- First gear of the train that turns a robot vacuum's main brush; it sits on the motor's shaft.
- Shaft: 2.3 mm steel, 10 long from the motor's face. The motor's boss takes up the first 1.8 mm.
- Mating gear: moulded acetal, module 0.6, 44 teeth, 20 degree pressure angle, profile shift -0.35. Its axis is 16.5 mm away, and its teeth lie from 2.8 to 5.8 mm above the motor's face. The stage must reduce 4 : 1.
- The next gear layer starts at 6.8 mm.
- Torque up to 0.031 N m, when the brush jams; speed up to 9,500 rpm.
- Greased, in a closed case.
- One per robot, 100,000 a year.

A 4 : 1 stage with 44 teeth needs 11 here. With a 20 degree pressure angle, fewer than 17 teeth are undercut, and the cure is a shift of (17 - 11) / 17 = 0.35 modules. The mating gear has the opposite shift, so the centre distance stays 16.5 mm.

Free-cutting brass is bored and hobbed quickly and runs well against acetal. The teeth go straight through with no collar, so the hob can run out at both ends.

At 0.031 N m the tooth force is 0.031 / 0.0033 = 9.4 N. On 3 mm of module 0.6, with a form factor of 0.3, that is about 17 MPa.

The width of 3.8 mm covers the mating teeth with a little over at each side. The bore is 2.28 mm, a press fit on the shaft, and leaves 1.6 mm of brass under the tooth roots.

CAD program (build123d, mm):

```python
"""Roller pinion. z = 0 is its end toward the motor, 2.3 mm above the motor's face."""

import functools
import math
from build123d import *

SIDES = (1, -1)  # the two flanks of a tooth
DRAFT = 1
MOTOR_395 = dict(d=27.7, body=47, cap=5.5, shaft=2.3, shaft_l=10, boss=10, screws=8, thread=2.5, tabs=9, tab_l=5)
PINION_PRESS = 0.02
PINION_W = 3.8
PRESSURE_ANGLE, SHIFT, BACKLASH = 20, 0.35, 0.06  # small wheels are shifted out, large ones in; each is thinned by BACKLASH
MODULE = 0.6
SMALL_TEETH = 11


def tan(angle):
    return math.tan(math.radians(angle))


def polar(r, angle, origin=(0, 0)):
    """The point at r from origin, angle degrees from +x."""
    return origin[0] + r * math.cos(math.radians(angle)), origin[1] + r * math.sin(math.radians(angle))


def drafted(sketch, start, end, angle=DRAFT, true_at=None):
    """The sketch extruded from the height start to end, narrowing toward end; it has its size at start, or at true_at."""
    prism = Solid.extrude(sketch.moved(Location((0, 0, start))), (0, 0, end - start))
    if not angle:
        return prism
    flanks = [face for face in prism.faces() if abs(face.normal_at().Z) < 0.5]
    return prism.draft(flanks, Plane((0, 0, start if true_at is None else true_at), z_dir=(0, 0, end - start)), angle)


def post(at, d, start, end, angle=DRAFT):
    """A round post or hole that is d across at start and narrows toward end."""
    plane, high = Plane((*at, start), z_dir=(0, 0, end - start)), abs(end - start)
    return Solid.make_cone(d / 2, d / 2 - high * tan(angle), high, plane) if angle else Solid.make_cylinder(d / 2, high, plane)


def bore(at, d, start, end):
    return post(at, d, start, end, 0)


def join(*features):
    add(list(features))


def cut(*features):
    add(list(features), mode=Mode.SUBTRACT)


@functools.cache
def involute(module, teeth, shift):
    """The outline of a spur gear, with a tooth on +x."""
    pitch = module * teeth / 2
    base, tip, root = pitch * math.cos(math.radians(PRESSURE_ANGLE)), pitch + module * (1 + shift), pitch - module * (1.25 - shift)
    roll = lambda r: math.sqrt(max(r / base, 1) ** 2 - 1) - math.acos(min(base / r, 1))
    half = lambda r: math.degrees((module * (math.pi / 2 + 2 * shift * tan(PRESSURE_ANGLE)) - BACKLASH) / (2 * pitch) + roll(pitch) - roll(r))
    foot = max(base, root)
    edges = []
    for middle in (360 * k / teeth for k in range(teeth)):
        for side in SIDES:
            edges.append(Edge.make_three_point_arc(*[polar(r, middle + side * half(r)) for r in (foot, 0.55 * foot + 0.45 * tip, tip)]))
            if root < foot:
                edges.append(Edge.make_line(*[polar(r, middle + side * half(r)) for r in (root, foot)]))
        edges.append(Edge.make_three_point_arc(*[polar(tip, middle + k * half(tip)) for k in (-1, 0, 1)]))
        edges.append(Edge.make_three_point_arc(*[polar(root, middle + a) for a in (half(root), 180 / teeth, 360 / teeth - half(root))]))
    face = Face(Wire.combine(edges)[0])
    return face if face.normal_at().Z > 0 else -face


def teeth(module, count, shift, start, end):
    return drafted(involute(module, count, shift), start, end, 0)


module = MODULE
count = SMALL_TEETH
shaft = MOTOR_395["shaft"]

with BuildPart() as pinion:
    join(teeth(module, count, SHIFT, 0, PINION_W))
    cut(bore((0, 0), shaft - PINION_PRESS, 0, PINION_W))

result = pinion.part
```
